- The cross bar of a gantry on a hammer carrier; the hammers' wires hang from two pegs on it.
- Measured from the car's middle, it rests on two 15 mm square uprights at 172.5 mm to each side. Each takes an M5 screw from above.
- At 150 mm to each side a peg sits on the front face, held by one M4 screw from behind at mid-height. The peg's two lips open 15.6 mm and straddle the bar.
- A wire pulls with only about 5 N. But somebody will lift the empty car by this bar: 170 N in the middle.
- Screws clamp with up to 3 kN; 8 mm crush sleeves are in stock.
- Used outdoors. Two a year.

Lifting decides the section, not the wires. With 170 N midway between supports 345 mm apart, the moment is 170 × 345 / 4 = 14.7 N m. Square tube of 15 × 15 × 1.5 has a section modulus of 332 mm³ and no hole at the middle, so it sees 44 MPa. That suits 6063, which also stands the weather.

The 15 mm height fits the pegs' lips with 0.6 mm of play, so one screw holds each peg and the lips stop it turning. The bar is sawn to 360 mm, flush with the outer faces of the uprights.

Four holes are drilled in a jig: two vertical for M5 and two horizontal for M4. Each is opened to 8.1 mm in one wall, from above or from the front, for a sleeve that keeps the screw from denting the tube.

The part in FreeCAD (millimetres):

```python
"""Top bar."""

import FreeCAD as App
import Part
from FreeCAD import Vector

TUBE = 15
TUBE_WALL = 1.5
SLEEVE_HOLE = 8.1
RAIL_Y = 172.5
FRAME_W = 2 * RAIL_Y + TUBE
PEG_Y = 150
CLEAR = {3: 3.4, 4: 4.5, 5: 5.5}
Z = Vector(0, 0, 1)
NY = Vector(0, -1, 0)
BOTH = (1, -1)


def pairs(side, d, *places):
    return [(s * x, side, d) for x in places for s in BOTH]


start = -FRAME_W / 2
end = FRAME_W / 2
bolts = pairs(Z, 5, RAIL_Y) + pairs(NY, 4, PEG_Y)

bore = TUBE - 2 * TUBE_WALL
section = Part.makeBox(end - start, TUBE, TUBE, Vector(start, -TUBE / 2, -TUBE / 2))
section = section.cut(Part.makeBox(end - start, bore, bore, Vector(start, -bore / 2, -bore / 2)))
for x, side, d in bolts:
    mouth = Vector(x, 0, 0) + side * (TUBE / 2)
    section = section.cut(Part.makeCylinder(CLEAR[d] / 2, TUBE, mouth, -side))
    section = section.cut(Part.makeCylinder(SLEEVE_HOLE / 2, TUBE / 2, mouth, -side))

result = section
Part.show(result)
```
